Inside a small strain wave gear, six M3 cap screws hold the thin steel cup to its output flange. Their heads must not each press on a separate spot of the cup's boss. Design the piece that goes between.

The boss is 23 mm across with an 11 mm bore. A spigot on the flange fills the bore, and ends 0.5 mm short of the boss's face. The screws sit on a 17 mm circle, evenly spaced, and their heads are 5.5 mm across. Outside the boss the cup's floor flexes at every turn of the gear; it lies 2.3 mm behind the boss's face and must not be touched. The cup is 34 mm inside. From the boss's face there are 11 mm of free depth, and the screw heads take 3 of them.

The joint carries 5.4 N m rated, and an estimated 20 N m in a runaway, by friction. Everything runs in grease. We use 40 a year.

A flat ring shares the six heads' force over the whole boss. At 20 N m the joint needs 20 / 0.0085 = 2.4 kN of friction, or about 2.6 kN of clamping a screw at a coefficient of 0.15. That is a lot for an M3, so an even grip matters. It takes screws of class 12.9, good for about 4 kN; an 8.8 gives only some 2.3 kN. Boss and flange must be wiped free of grease before they are joined: at a greased 0.1 each screw would need 3.9 kN.

I cut it by laser from 2 mm 304 sheet. With the heads it takes 5 of the 11 mm. The outline is 25 mm and the bore 9 mm, with six 3.4 mm holes. That leaves 2.3 mm of metal on both sides of each hole, and supports the heads fully.

The ring stands 1 mm past the boss all round. Being flat, it stays 2.3 mm clear of the flexing floor, and 0.5 mm clear of the spigot that its bore overlaps. Tumbling takes off the laser's burr, which would otherwise hold the ring off the boss or come loose in the grease.

The part in CadQuery (millimetres):

```python
"""Clamp ring."""

import math
import cadquery as cq

CUP_BOSS = (23, 11, 3)
CUP_R = 8.5
CLAMP_T = 2
CLEAR = {3: 3.4, 4: 4.5, 5: 5.5, 6: 6.6, 8: 9}


def polar(radius, angle):
    return radius * math.cos(math.radians(angle)), radius * math.sin(math.radians(angle))


def circle_of(radius, count, start=0):
    return [polar(radius, start + 360 * k / count) for k in range(count)]


CUP_HOLES = circle_of(CUP_R, 6, 30)

# spreads the screws' grip over the flexspline's boss
ring = (
    cq.Workplane("XY")
    .circle(CUP_BOSS[0] / 2 + 1)
    .circle(4.5)
    .pushPoints(CUP_HOLES)
    .circle(CLEAR[3] / 2)
    .extrude(CLAMP_T)
)

result = ring
```
